This piece joins a thruster's nozzle to the boat's underside. Use the nozzle's mouth and centreline as datum, with distances aft.

- Below: a flat pad on the nozzle with four M4 threads, at 14 and 34, 9 mm either side.
- Above, 12 mm higher: a flat mounting face, the underside of the skeg's 4 mm flange, which lies against the hull. It has four 5.5 mm holes, at -30 and 66, 30 mm either side, and a window for the plug. The M5 threads are in closed nuts inside the hull and begin 9 mm above this face. The same bolts hold the skeg.
- The motor's 12 mm plug stands upright on the centreline at -4, and must be held there so that it finds its socket as the thruster is offered up.

The nozzle is 50 mm long and 100 mm across, its axis 56 mm below the pad. Thrust is 50 N, ahead or astern. A thruster must come off from below with one key. It works under water, in the flow. We build 120 a year.

Only 12 mm separate pad and skeg, so two sets of screws have to share that height. The pad's screws go in from above before the thruster is fitted: their heads sink into 8 mm pockets that leave 6 mm under them. The hull's bolts go in from below through a 7 mm flange of 116 x 80 mm. They lie ahead of and behind the nozzle, so a key reaches them straight.

Thrust acts 68 mm below the mounting face: 50 x 68 = 3.4 N m, or about 35 N on a pair of bolts 96 mm apart. That is little for the flange.

The plug is glued into a 12.2 mm hole, which sets it upright. Unglued it would have 0.1 mm of play all round and no stop, and its socket would push it out downward. Under the flange, the middle is a streamlined body 32 mm wide with a round nose and a tapering tail.

Sintered PA12 gives flange, fairing and pockets in one piece without tooling, and doesn't corrode.

CAD program (CadQuery, mm):

```python
"""Pylon. x runs aft from the nozzle's mouth, y across from its centreline, z up from its pad."""

import cadquery as cq

WING = 140
THRUSTER_Z = 68  # like WING, a height over the keel
NOZZLE_PAD = 56
PAD_SCREWS = [(x, z) for x in (-9, 9) for z in (14, 34)]  # in the nozzle's own axes: x across, z aft
LEAD_Z = -4  # aft, too
MOUNT, MOUNT_X = (116, 80, 10), 18
MOUNT_BOLTS = [(x, y) for x in (-48, 48) for y in (-30, 30)]
SKEG_THICK = 4
PYLON_HIGH, PYLON_FLANGE, PYLON_ENDS, PYLON_WIDE = WING - SKEG_THICK - THRUSTER_Z - NOZZLE_PAD, 7, (-38, 74), 32
PLUG_D = 12
CLEAR = {2: 2.4, 3: 3.4, 4: 4.5, 5: 5.5, 6: 6.6}


def slab(outline, z0, z1, at=(0, 0)):
    """A rectangle with round corners, from z0 to z1 over the plane."""
    width, height, radius = outline
    return (
        cq.Workplane("XY", origin=(*at, z0))
        .rect(width, height)
        .extrude(z1 - z0)
        .edges("|Z")
        .fillet(radius)
    )


PYLON_BOLTS = [(MOUNT_X + x, y) for x, y in MOUNT_BOLTS]

nose, tail = PYLON_ENDS
half = PYLON_WIDE / 2
pylon = (
    cq.Workplane("XY")
    .moveTo(nose, 0)
    .bezier([(nose, 0), (nose, 8), (nose + 20, half), (8, half)])
    .lineTo(36, half)
    .bezier([(36, half), (54, half), (tail, 5), (tail, 0)])
    .bezier([(tail, 0), (tail, -5), (54, -half), (36, -half)])
    .lineTo(8, -half)
    .bezier([(8, -half), (nose + 20, -half), (nose, -8), (nose, 0)])
    .close()
    .extrude(PYLON_HIGH)
    .union(slab(MOUNT, PYLON_HIGH - PYLON_FLANGE, PYLON_HIGH, (MOUNT_X, 0)))
)
pylon = (
    pylon.faces(">Z")
    .workplane(origin=(0, 0, 0))
    .pushPoints([(z, x) for x, z in PAD_SCREWS])
    .cboreHole(CLEAR[4], 8, PYLON_HIGH - 6)
    .pushPoints(PYLON_BOLTS)
    .hole(CLEAR[5])
    .pushPoints([(LEAD_Z, 0)])
    .hole(PLUG_D + 0.2)
)

result = pylon
```
